Holds the left ends of a condenser's tubes and props up the deck above. Datum: floor, middle of the cabinet's front; x right, y back, z up (mm).

- Tubes: sixteen of 8 mm along x, at y = 334.5 and 359.5, z = 68.5 to 243.5 in steps of 25. They are expanded in place.
- The fins end at x = -98.6.
- Base: top z = 42.5, M4 clearance holes at x = -90, y = 310 and 362, screwed from below.
- Deck: underside z = 263.5, M4 clearance holes at x = -117, y = 310 and 358, screwed from above.
- Fan shroud: its sheet ends at y = 297. A flange laps the plate's outer face, x = -101, with M4 clearance holes at y = 308, z = 95 and 217.
- Rear: a soft seal starts at y = 371.5.
- Load: 60 N down from the deck.
- Damp air; 2,000 a year.

The deck's screws lie 16 mm outside the upright sheet that holds the tubes, and the base's screws 10 mm inside it. A Z-shaped section reaches both: an upright web, a top flange turned outward and a bottom flange turned inward.

The offset bends the top flange. With 60 N at 16.5 mm the moment is 990 N mm. Over the plate's 74.5 mm depth, 1 mm sheet has a modulus of 12.4 mm3, so the bend sees 80 MPa at most. Galvanised DX51D of 1 mm carries that and needs no coating.

Laser cutting sets the sixteen holes to the fins' pattern. At 8.1 mm they let the tubes slide in, and expansion then grips them. Six press nuts take the screws, since the inner sides can't be reached later. The rear edge stands at y = 373 and presses 1.5 mm into the seal, so air can't slip round the fins.

The model, in CadQuery:

```python
"""Left end plate. Holds the tubes, and stands between base and deck."""

import cadquery as cq

BOTTOM = 40
THIN, THICK = 1, 1.5                          # sheet; every inside radius is one thickness
BASE_Z = BOTTOM + THIN
BASE_TOP = BASE_Z + THICK
DECK_TOP = 265
TUBE_D = 8
FIN_DEPTH = 50
TUBE_PITCH = 25
HAIRPINS = 8
CONDENSER_Y = 347
CONDENSER_Z = 156
PLATE_X = 100
SHROUD_Y = 296
NUT_HOLE = 5.4                                # M4

INSIDE, OUTSIDE = THIN, 2 * THIN              # bend radii
right, left = -PLATE_X, -PLATE_X - THIN       # faces of the upright sheet
low, high = BASE_TOP, DECK_TOP - THICK
front, back = SHROUD_Y + 2.5, CONDENSER_Y + FIN_DEPTH / 2 + 1

# Folded sheet: foot towards the middle, top flange outwards
plate = (
    cq.Workplane("XZ", origin=(0, back, 0))
    .moveTo(-82, low)
    .lineTo(left + OUTSIDE, low)
    .tangentArcPoint((-OUTSIDE, OUTSIDE))
    .lineTo(left, high - THIN - INSIDE)
    .tangentArcPoint((-INSIDE, INSIDE))
    .lineTo(-125, high - THIN)
    .lineTo(-125, high)
    .lineTo(right - OUTSIDE, high)
    .tangentArcPoint((OUTSIDE, -OUTSIDE))
    .lineTo(right, low + THIN + INSIDE)
    .tangentArcPoint((INSIDE, -INSIDE))
    .lineTo(-82, low + THIN)
    .close()
    .extrude(back - front)
)

# Tube holes
tubes = (
    cq.Workplane("YZ", origin=(left - 4, CONDENSER_Y, CONDENSER_Z))
    .rarray(TUBE_PITCH, TUBE_PITCH, 2, HAIRPINS)
    .circle((TUBE_D + 0.1) / 2)
    .extrude(8)
)

# Nut holes for the shroud
shroud_nuts = (
    cq.Workplane("YZ", origin=(left - 4, 0, 0))
    .pushPoints([(SHROUD_Y + 12, z) for z in (95, 217)])
    .circle(NUT_HOLE / 2)
    .extrude(8)
)

# Nut holes for the base, in the foot, and for the deck, in the top flange
flange_nuts = (
    cq.Workplane("XY", origin=(0, 0, BOTTOM))
    .pushPoints([(-90, 310), (-90, 362), (-117, 310), (-117, 358)])
    .circle(NUT_HOLE / 2)
    .extrude(DECK_TOP - BOTTOM)
)

result = plate.cut(tubes).cut(shroud_nuts).cut(flange_nuts)
```
